Housing between lower arm and forearm of a heavy robot arm, 120 a year. Origin on the elbow axis: x forward, y left, z up.

- Elbow reducer: face y = 166; body 270 across, 69 deep; twelve M12 at radius 153.
- Its motor: face y = 45, looking right; frame 174, pilot 114.3, four M12 on a 200 circle.
- Wrist axis: along x at z = 225. Rear face x = -210: motor plate, 332 across, seven M8 and two 8 mm dowels at radius 153. Front face x = 210: forearm, spigot 250, twelve M12 at radius 151.
- Greased gears, radius 140, from the rear face to x = -108. There sit a bearing 80 x 16 on the axis and two 47 x 12, one 100 below, one 72 left and 69 up. One pinion, 84 across, 72 right and 69 up from the axis, reaches radius 142 within 25 mm of the rear face.
- Beside the motor, near y = -130: hose clamp in front (z = -30, two M6 100 apart, upright); M16 air couplings front and rear (z = 92).

The elbow drive peaks at 12.3 kN m, of which about 10 bend the front face. Every kilogram loads the joints before it.

Weight and two crossing hollow spaces point to an aluminium casting. At 120 a year sand moulds are right. The alloy is A356, heat treated to T6 for strength.

Two cores form the inside: one along the wrist axis, one along the elbow axis. Between the gears and the hollow toward the forearm stands a 30 mm bulkhead. It holds the wrist shaft's bearing and the two needle bearings, and keeps the grease on its side. The gear room's wall is 14 mm, and thickens to 26 mm at the rear rim to take the motor plate's screws and dowels.

At the front, twelve M12 at radius 151 share 10 kN m: the most loaded pulls 2 x 10,000 / (12 x 0.151) = 11 kN, on threads 24 mm deep, of which the screws fill 18 mm.

The elbow motor sits in a pocket of 128 mm radius. A wall in front of it carries hose clamp and air couplings. All machined seats have stock and are reached from four sides. The dowel holes are reamed together with the motor plate.

The part in FreeCAD (millimetres):

```python
"""Elbow housing."""

import math
import FreeCAD as App
import Part
from FreeCAD import Vector

J4_RISE = 225

RV3_BODY_R, RV3_CASE_SCREWS = 135, (12, 153, 12)  # thread, radius, count
BIG_PILOT, BIG_PCD, BIG_SCREW = 114.3, 200, 12
SMALL_REACH = 50
AIR_THREAD_L = 16
DRAFT, STOCK, CROWN = 1.5, 3, 5.5  # crown: the stock at the parting, on a face that crosses it
CLAMP_SPAN = 100
J3_Y, J3_MOTOR_Y, J3_BARREL_R, J3_POCKET_R = 166, 45, 175, 128
GEARCASE_BACK, GEARCASE_FRONT, GEARCASE_R, GEAR_ROOM_R = -210, 210, 166, 140
SHROUD_XS, SHROUD_ZS, SHROUD_Y, SHROUD_DRAFT = (125, 165), (-125, 120), -162, 1.1
SHROUD_CLAMP = (-130, -30)
SHROUD_AIR = (-135, 92)
J3_GREASE_R = 100
MOTOR_PLATE_T, MOTOR_PLATE_SCREW_R, MOTOR_PLATE_SCREWS = 20, 153, (0, 90, 180, 210, 240, 300, 330)
WRIST_MODULE, WHEEL_W, WHEEL_L = 2, 18, 32
WRIST_TEETH = {4: (28, 72), 5: (34, 66), 6: (40, 60)}  # stepped, so that each pinion passes clear of the wheels behind its own
WRIST_MOTOR_R, WRIST_MOTOR_Z = WRIST_MODULE * sum(WRIST_TEETH[4]) / 2, GEARCASE_BACK - MOTOR_PLATE_T
WRIST_MOTOR_ANGLES, WHEEL_ZS = {4: 270, 5: 44, 6: 136}, {4: -135, 5: -170, 6: -205}
NEEDLES = {20: (26, 20), 25: (32, 20), 30: (37, 20), 35: (42, 20), 40: (47, 12)}
BEARINGS = {6004: (20, 42, 12), 6010: (50, 80, 16), 6204: (20, 47, 14), 6210: (50, 90, 20), 6911: (55, 80, 13), 6916: (80, 110, 16)}
JOURNAL_D = 40
FORE_SPIGOT_R = 125
FORE_SCREW_R = 151
PITCH = {4: 0.7, 5: 0.8, 6: 1, 8: 1.25, 10: 1.5, 12: 1.75, 16: 2, 20: 2.5, 24: 3}
TAP_DRILL = {4: 3.3, 5: 4.2, 6: 5, 8: 6.8, 10: 8.5, 12: 10.2, 16: 14, 20: 17.5, 24: 21}
CLAMP_HOLE = 8.5  # holds a large piece on the machine's table
LEAD = 1  # chamfer at the mouth of a fit
X, Y, Z = Vector(1, 0, 0), Vector(0, 1, 0), Vector(0, 0, 1)
SIDES = (-1, 1)


def facing(out, origin=(0, 0, 0), across=None):
    """A placement whose z is out."""
    if across is None:
        across = Y if abs(out.x) > 0.9 else X
    return App.Placement(Vector(origin), App.Rotation(across, out.cross(across), out, "ZXY"))


def polar(r, angle):
    return r * math.cos(math.radians(angle)), r * math.sin(math.radians(angle))


def circle_of(plane, r, count, start=0):
    return [plane.multVec(Vector(*polar(r, start + 360 * k / count), 0)) for k in range(count)]


def outline(points):
    """A face through (x, y) corners; (x, y, r) rounds that corner."""
    corners, ends = [Vector(p[0], p[1], 0) for p in points], []
    for k, here in enumerate(corners):
        r = points[k][2] if len(points[k]) > 2 else 0
        if r:
            back, on = (corners[k - 1] - here).normalize(), (corners[(k + 1) % len(corners)] - here).normalize()
            half = back.getAngle(on) / 2
            middle = here + (back + on).normalize() * (r / math.sin(half) - r)
            ends.append((here + back * (r / math.tan(half)), middle, here + on * (r / math.tan(half))))
        else:
            ends.append((here, None, here))
    edges = []
    for (a, middle, b), (c, _, _) in zip(ends, ends[1:] + ends[:1]):
        if middle is not None:
            edges.append(Part.Arc(a, middle, b).toShape())
        if (c - b).Length > 1e-6:
            edges.append(Part.LineSegment(b, c).toShape())
    return Part.Face(Part.Wire(edges))


def oblong(x0, x1, y0, y1, r=0):
    return [(x0, y0, r), (x1, y0, r), (x1, y1, r), (x0, y1, r)]


def beside(points, by):
    """The corners moved by that much to the left of the way that they run."""
    corners, out = [Vector(p[0], p[1], 0) for p in points], []
    for k, here in enumerate(corners):
        before, after = (here - corners[k - 1]).normalize(), (corners[(k + 1) % len(corners)] - here).normalize()
        mean = (before + after).normalize()
        moved = here + Z.cross(mean) * (by / mean.dot(before))
        out.append((moved.x, moved.y, *points[k][2:]))
    return out


ACROSS = facing(-Y)  # a section across y: its x is x and its y is z; heights over it run along -y


def slab(points, low, high, plane):
    """Extrudes a sketch between two heights over its plane."""
    face = outline(points).translated(Vector(0, 0, low))
    return face.extrude(Vector(0, 0, high - low)).transformed(plane.toMatrix())


def spin(profile, plane):
    """Revolves (radius, height) corners about the plane's z."""
    face = outline(profile).transformed(ACROSS.toMatrix())
    return face.revolve(Vector(0, 0, 0), Z, 360).transformed(plane.toMatrix())


def drafted(points, low, high, plane, edge=0, draft=DRAFT):
    """Extrudes anticlockwise corners both ways from the parting plane, with draft and rounded edges."""
    heights = sorted({low, 0, high})
    rims = [outline(beside(points, abs(h) * math.tan(math.radians(draft)))).OuterWire.translated(Vector(0, 0, h)) for h in heights]
    solid = Part.makeLoft(rims, True, True)
    if edge:
        rounded = [e for e in solid.Edges if any(h and all(abs(v.Z - h) < 1e-5 for v in e.Vertexes) for h in (low, high))]
        solid = solid.makeFillet(edge, rounded)
    return solid.transformed(plane.toMatrix())


def holes(kind, d, at, out, depth, through=False, over=0, lead=0):
    """Like holes, with their mouths at the points and out pointing away from the metal.

    tap is named by its thread; drill, ream and bore by their diameter; face clears a round seat of that diameter.
    over: how high the metal stands above the mouth beforehand.
    lead: the chamfer that leads a bearing or seal in.
    """
    top, bottom, r = over + 0.01, -depth - 0.01 * through, d / 2
    if lead:
        wall = [(r + lead + top, top), (r, -lead), (r, bottom)]
    else:
        wall = [(r, top), (r, bottom)]
    if kind == "tap" and not through:
        r, bottom = TAP_DRILL[d] / 2, bottom - 2 * PITCH[d]
        wall += [(r, -depth), (r, bottom)]
    pointed = kind in ("tap", "drill", "ream") and not through
    profile = [(0, top), *wall, (0, bottom - 0.6 * r * pointed)]
    return [spin(profile, facing(out, p)) for p in at]


def taps(d, at, out, depth, through=False):
    return holes("tap", d, at, out, depth, through=through)


def clamp_holes(at, out, depth):
    return holes("drill", CLAMP_HOLE, at, out, depth, through=True)


def bore(d, plane, depth, lead=0):
    return holes("bore", d, [plane.Base], plane.Rotation.multVec(Z), depth, lead=lead)


def seat(d, plane, over):
    return holes("face", d, [plane.Base], plane.Rotation.multVec(Z), 0, over=over)


def grease_holes(at, out, wall):
    """Inlet and outlet of a gear room; plugs close them."""
    return taps(10, at, out, wall, True)


def side_on(points, y0, y1, edge=0, draft=DRAFT):
    """Drafted corners in X and Z, drawn along Y."""
    return drafted(points, -y1, -y0, ACROSS, edge, draft)


def lying(profile, plane, pull=Z):
    """Revolves about an axis that lies in the parting; both ends lean back from there."""
    heights, r = [p[1] for p in profile], max(p[0] for p in profile) + 10
    parting = facing(pull, plane.Base, plane.Rotation.multVec(Z))
    return spin(profile, plane).common(drafted(oblong(min(heights), max(heights), -r, r), -r, r, parting, draft=1.1))


def drum(r, low, high):
    """The profile of a barrel that is parted at height 0."""
    lean = math.tan(math.radians(DRAFT))
    return [(0, low), (r + low * lean, low), (r, 0), (r - high * lean, high), (0, high)]


J4_BEARING_Z = WHEEL_ZS[4] + WHEEL_L
BULKHEAD_Z, JOURNAL_SUNK = J4_BEARING_Z - 5, NEEDLES[JOURNAL_D][1] + 2
LONG_PINIONS = [n for n, z in WHEEL_ZS.items() if z - 2 - WRIST_MOTOR_Z + WHEEL_W + 4 > SMALL_REACH]
CLAMP_SPOTS = [(x * CLAMP_SPAN / 2, 0) for x in SIDES]
J3 = facing(Y, (0, J3_Y, 0))
J3_MOTOR_PLANE = facing(Y, (0, J3_MOTOR_Y, 0), -Z)
J3_MOTOR_SEAT = facing(-Y, (0, J3_MOTOR_Y, 0))
J4_AXIS = facing(X, (0, 0, J4_RISE))
GEARCASE_REAR, GEARCASE_NOSE = facing(-X, (GEARCASE_BACK, 0, J4_RISE)), facing(X, (GEARCASE_FRONT, 0, J4_RISE))
PLATE_DOWEL_ANGLES = (105, 315)


def about_j4(r, angle, height):
    return J4_AXIS.multVec(Vector(*polar(r, angle), height))


BULKHEAD_SPOTS = circle_of(facing(X, (BULKHEAD_Z, 0, J4_RISE)), 78, 4, 22)
JOURNAL_SEATS = holes("bore", NEEDLES[JOURNAL_D][0], [about_j4(WRIST_MOTOR_R, WRIST_MOTOR_ANGLES[n], BULKHEAD_Z) for n in LONG_PINIONS], -X, JOURNAL_SUNK + 1, lead=LEAD)
ELBOW_GREASE = grease_holes([(x * J3_GREASE_R, J3_MOTOR_Y, 0) for x in SIDES], -Y, 31) + taps(10, BULKHEAD_SPOTS, -X, 30, True)


def on_shroud(side, y, z):
    """The drafted front or rear of the wall beside the J3 motor."""
    lean = math.tan(math.radians(SHROUD_DRAFT))
    return facing(Vector(side, -lean, 0).normalize(), (SHROUD_XS[side > 0] + side * y * lean, y, z), Z)


SHROUD_CLAMP_SEAT, AIR_SEATS = on_shroud(1, *SHROUD_CLAMP), [on_shroud(side, *SHROUD_AIR) for side in SIDES]
AIR_TAPS = [hole for at in AIR_SEATS for hole in taps(16, [at.Base], at.Rotation.multVec(Z), AIR_THREAD_L + 0.5, True)]
SUNK_CLAMPS = holes("drill", 14, circle_of(J3_MOTOR_PLANE, 78, 4), -Y, 7, over=STOCK)  # low heads (5 mm) of the M8 clamp screws lie under the motor's seat; standard ones (8 mm) would meet the cutter
AIR_WAY = holes("drill", TAP_DRILL[16], [AIR_SEATS[0].Base], AIR_SEATS[0].Rotation.multVec(Z), 20, through=True)  # where the two tap drills meet
ELBOW_CUTS = [
    *ELBOW_GREASE,
    *taps(6, [SHROUD_CLAMP_SEAT.multVec(Vector(*p, 0)) for p in CLAMP_SPOTS], SHROUD_CLAMP_SEAT.Rotation.multVec(Z), 13),
    *AIR_TAPS, *AIR_WAY, *SUNK_CLAMPS,
    *holes("face", 90, [about_j4(WRIST_MOTOR_R, WRIST_MOTOR_ANGLES[6], GEARCASE_BACK + 28)], -X, 0, over=28),  # room for the J6 pinion
    *seat(2 * GEARCASE_R + 4, GEARCASE_REAR, 2),
    *bore(BEARINGS[6010][1], facing(-X, (BULKHEAD_Z, 0, J4_RISE)), 21, lead=LEAD),
    *JOURNAL_SEATS,
    *taps(8, [about_j4(MOTOR_PLATE_SCREW_R, a, GEARCASE_BACK) for a in MOTOR_PLATE_SCREWS], -X, 16),
    *holes("ream", 8, [about_j4(MOTOR_PLATE_SCREW_R, a, GEARCASE_BACK) for a in PLATE_DOWEL_ANGLES], -X, 14),
    *seat(2 * GEARCASE_R + 8, GEARCASE_NOSE, CROWN + 0.5),
    *bore(2 * FORE_SPIGOT_R, GEARCASE_NOSE, 8),
    *taps(12, circle_of(GEARCASE_NOSE, FORE_SCREW_R, 12, 15), X, 24),
    *seat(2 * J3_BARREL_R + 4, J3, STOCK),
    *bore(2 * RV3_BODY_R, J3, 39),
    *taps(RV3_CASE_SCREWS[0], circle_of(J3, RV3_CASE_SCREWS[1], RV3_CASE_SCREWS[2], 180 / RV3_CASE_SCREWS[2]), Y, 28),
    *seat(BIG_PCD + 22, J3_MOTOR_SEAT, STOCK),
    *bore(BIG_PILOT, J3_MOTOR_SEAT, 8),
    *taps(BIG_SCREW, circle_of(J3_MOTOR_PLANE, BIG_PCD / 2, 4, 45), -Y, 2 * BIG_SCREW - 2),
    *clamp_holes(circle_of(facing(Y, (0, J3_MOTOR_Y + 31, 0)), 78, 4), Y, 34),
    *taps(16, [(J3_BARREL_R - 3, 130, 0)], X, 18),
    *taps(12, [(sum(SHROUD_XS) / 2, SHROUD_Y - 6, z) for z in (-85, -25)], -Y, 22),  # for the user's valves
]
ELBOW_BODY = [(-150, -70, 30), (60, -150, 30), (168, -130, 20), (200, 130), (-192, 130)]


def gear_case(seam=Y):
    """The seam of its round faces lies on that side."""
    back, front, r = GEARCASE_BACK - CROWN, GEARCASE_FRONT + CROWN, GEARCASE_R
    return lying([(0, back), (r, back), (r, -178, 8), (154, -166, 8), (154, -95, 40), (136, -30, 60), (136, 130, 30), (r + 2, 172, 12), (r + 2, front), (0, front)],
                 facing(X, (0, 0, J4_RISE), seam), Y)


def elbow_outside():
    housing = gear_case(Vector(0, 0.2, -1))
    housing = housing.fuse(spin(drum(J3_BARREL_R, -22, J3_Y + STOCK), facing(Y, across=Z)))
    housing = housing.fuse(side_on(ELBOW_BODY, -18, 105, 8))
    housing = housing.fuse(side_on(oblong(*SHROUD_XS, *SHROUD_ZS, 14), SHROUD_Y, 0, 4, SHROUD_DRAFT))
    for z in (-85, -25):
        housing = housing.fuse(spin([(0, 0), (13, 0), (12, 8), (0, 8)], facing(-Y, (sum(SHROUD_XS) / 2, SHROUD_Y + 2, z))))
    housing = housing.removeSplitter()
    return housing.cut(spin([(0, -175), (J3_POCKET_R + 3.5, -175), (J3_POCKET_R, 0), (0, 0)], facing(Y)))


def elbow_cores():
    wall, floor, back = BULKHEAD_Z, J3_MOTOR_Y - STOCK, J3_MOTOR_Y + 31
    inside = beside([(p[0], p[1], 12) for p in ELBOW_BODY], 17)

    corners = slab(inside, -88, -floor + 5, ACROSS)
    corners = corners.cut(Part.makeCylinder(J3_BARREL_R - 23, 90, Vector(0, 0, 0), Y))
    corners = corners.cut(slab(oblong(-200, 100, -200, 40), -90, 0, ACROSS))

    lip = slab(inside, -floor, 1, ACROSS)
    lip = lip.fuse(Part.makeCylinder(J3_BARREL_R - 19, floor + 1, Vector(0, -1, 0), Y))
    lip = lip.fuse(corners).removeSplitter()
    lip = lip.cut(gear_case())

    barrel = spin([(0, -70), (J3_POCKET_R - 2, -70), (J3_POCKET_R, -1), (J3_POCKET_R, floor + 5), (109, floor + 5), (109, floor), (54, floor), (54, back), (138, back, 8), (138, J3_Y - 40), (132, J3_Y - 34),
                   (132, J3_Y + STOCK), (131, J3_Y + 40), (0, J3_Y + 40)], facing(Y))
    barrel = barrel.fuse(lip).removeSplitter()

    core = spin([(0, GEARCASE_BACK - 74), (GEARCASE_R + 4, GEARCASE_BACK - 70), (GEARCASE_R + 4, GEARCASE_BACK - 2), (GEAR_ROOM_R, GEARCASE_BACK - 2), (GEAR_ROOM_R, wall, 4), (36, wall), (36, wall + 30),
                 (134, wall + 30, 6), (120, -30, 60), (123, 150), (123, GEARCASE_FRONT + 70), (0, GEARCASE_FRONT + 74)], facing(X, (0, 0, J4_RISE), -Z))
    core = core.cut(spin([(0, -150), (J3_POCKET_R + 12, -150), (J3_POCKET_R + 12, back - 20), (153, back - 10), (153, J3_Y), (0, J3_Y)], facing(Y)))
    return core, barrel


piece = elbow_outside()
for core in elbow_cores():
    piece = piece.cut(core)
piece = piece.removeSplitter()

result = piece.cut(ELBOW_CUTS).removeSplitter()
Part.show(result)
```
